Design the beam under a folding cargo basket. It turns on a 16 mm bolt between two hinge plates 51.6 mm apart. Take the bolt's axis as datum, with the basket lowered.

Rearward, two angle rails run from 60 to 604 mm. They rest on the beam's top and grip its sides. Their M12 bolt holes are at 139, 332 and 525 mm, 25 mm below the beam's top and level with the axis.

Forward, a fixed stop lies 25 mm above the axis, from 25 to 75 mm. It must hold the lowered beam, which rises 4° to the rear; heights and lengths here are taken square to the beam and along it. Its rear edge, 25 mm ahead of the axis, holds the beam when it is folded upright. A 16 mm lock pin passes 50 mm ahead of the axis. The end of a fixed shank stands 77 mm ahead, and the beam must swing past it.

Cargo and basket weigh 2,430 N and make 800 N m about the axis. The beam lives outdoors. Yearly need: 12,000.

Stop and rails both sit 25 mm above the axis, so a tube centred on the axis is 50 mm high. At 50 mm wide, it has 1.6 mm of play between the hinge plates before coating. So it is 50 mm square precision tube, in S355.

The tail should be long, because the stop's force falls with its length. At 70 mm its corner sweeps √(70² + 25²) = 74.3 mm and clears the shank by 2.7 mm. The stop then takes 800/0.07 = 11.4 kN, and the pivot 13.9 kN.

With a 4 mm wall, the two sides bear on the bolt at 13,900/(2 x 4 x 16) = 109 MPa, and bending at the pivot is 800/9.7 cm³ = 82 MPa.

The rear end is flush with the rails at 604 mm. The holes are 16.5 mm for the pivot, 17 mm for the lock pin, which is drawn by hand, and 13 mm for the rail bolts. The tube is sawn, then drilled through both walls in a jig, and powder coated.

The model, in OpenSCAD:

```openscad
// Beam, drawn upright: z runs rearward along it from the pivot's axis, and x points up once the basket is lowered.

$fn = 96;

WIDTH = 544;
BEAM = 50;  // precision tube to EN 10305-5, within 0.3
BEAM_CORNER = 6;
TAIL = 70;
BEAM_WALL = 4;
BASKET_AT = 332;
BEAM_BOLT_PITCH = 193;
BEAM_BOLT_HOLE = 13;
BEAM_L = BASKET_AT + WIDTH / 2;
PIVOT_HOLE = 16.5;
PIN_HOLE = 17;
LOCK_AT = 50;
ANGLE_HOLES = [for (i = [-1, 0, 1]) [i * BEAM_BOLT_PITCH, BEAM_BOLT_HOLE]];
BASKET_HOLES = [for (h = ANGLE_HOLES) [BASKET_AT + h[0], h[1]]];  // the one nearest the hinge is spare
BEAM_HOLES = concat([[-LOCK_AT, PIN_HOLE], [0, PIVOT_HOLE]], BASKET_HOLES);

eps = 0.01;

module rounded_bar(size, corner, start, end) {
    translate([0, 0, start])
        linear_extrude(height = end - start)
            offset(r = corner)
                square(size - 2 * corner, center = true);
}

start = -TAIL;
end = BEAM_L;
holes = BEAM_HOLES;

difference() {
    rounded_bar(BEAM, BEAM_CORNER, start, end);
    rounded_bar(BEAM - 2 * BEAM_WALL, BEAM_CORNER - BEAM_WALL, start - eps, end + eps);
    for (h = holes)
        translate([0, 0, h[0]])
            rotate([90, 0, 0])
                cylinder(h = 2 * BEAM, d = h[1], center = true);
}
```
